A door shaft turns 110 degrees. Two fixed optical switches must tell when the door is shut and when it is open. One small piece for each switch rides on the shaft and breaks the beam; both should be the same piece.

- Shaft: 8 mm, with a flat 3.2 mm from the axis and a 2.5 mm cross hole through the flat. A 12 mm long pin comes with it.
- Each beam crosses 10 mm from the axis, in a slot 5 mm wide along the shaft, centred on the cross hole.
- The slot's floor is 15 mm from the axis. The switch's body comes to within 7.5 mm.
- With the door shut, the flat points 55 degrees before the beam; with it open, 55 degrees past it.
- Each signal should hold over the last 5 degrees of travel.
- 12,000 a year.

At 12,000 a year a small moulding is right. Acetal keeps its size and is tough round a pressed pin.

The hub is 12.2 mm across, so the 12 mm pin stays inside it and the switch keeps 1.4 mm of clearance. It is 8 mm long, with a flat in its bore that sets the angle.

The vane reaches 14 mm from the axis. It covers the beam at 10 and stays 1 mm off the slot's floor. It is 1.6 mm thick, which leaves 1.7 mm on each side in the slot.

The vane spans 50 to 80 degrees from the flat. With the door shut the beam lies at 55, so it clears after 5 degrees of opening. Turned over, the same piece has its vane on the other side of the flat and enters the second beam 5 degrees before the end.

The mould parts through the vane, and the hub tapers both ways from there. The cross hole is drilled afterwards, which saves a slide.

The part in OpenSCAD (millimetres):

```openscad
// Flag.

$fn = 96;

SWING = 110;
SHAFT_D = 8;
SHAFT_FLAT = 3.2;
CROSS_PIN = [2.5, 12];
FLAG_R = 14;
FLAG_T = 1.6;
FLAG_HUB = [12.2, 8];

// A shaft's section, with its flat toward +x.
module flatted(d, flat) {
    difference() {
        circle(d = d);
        translate([flat, -d / 2]) square(d);
    }
}

// A round boss with diameter d at its middle, drafted toward both ends.
module hub(d, length, draft) {
    end_r = d / 2 - length / 2 * tan(draft);
    rotate_extrude()
        polygon([
            [0, -length / 2],
            [end_r, -length / 2],
            [d / 2, 0],
            [end_r, length / 2],
            [0, length / 2]
        ]);
}

module flag() {
    difference() {
        union() {
            linear_extrude(FLAG_T, center = true)
                intersection() {
                    circle(FLAG_R);
                    polygon([
                        [0, 0],
                        for (turn = [-5, 25])
                            2 * FLAG_R * [cos(SWING / 2 + turn), sin(SWING / 2 + turn)]
                    ]);
                }
            hub(FLAG_HUB[0], FLAG_HUB[1], 1);
        }
        linear_extrude(2 * FLAG_HUB[1], center = true)
            flatted(SHAFT_D + 0.15, SHAFT_FLAT + 0.1);
        rotate([0, 90, 0])
            cylinder(d = CROSS_PIN[0], h = 2 * FLAG_HUB[0], center = true);
    }
}

flag();
```
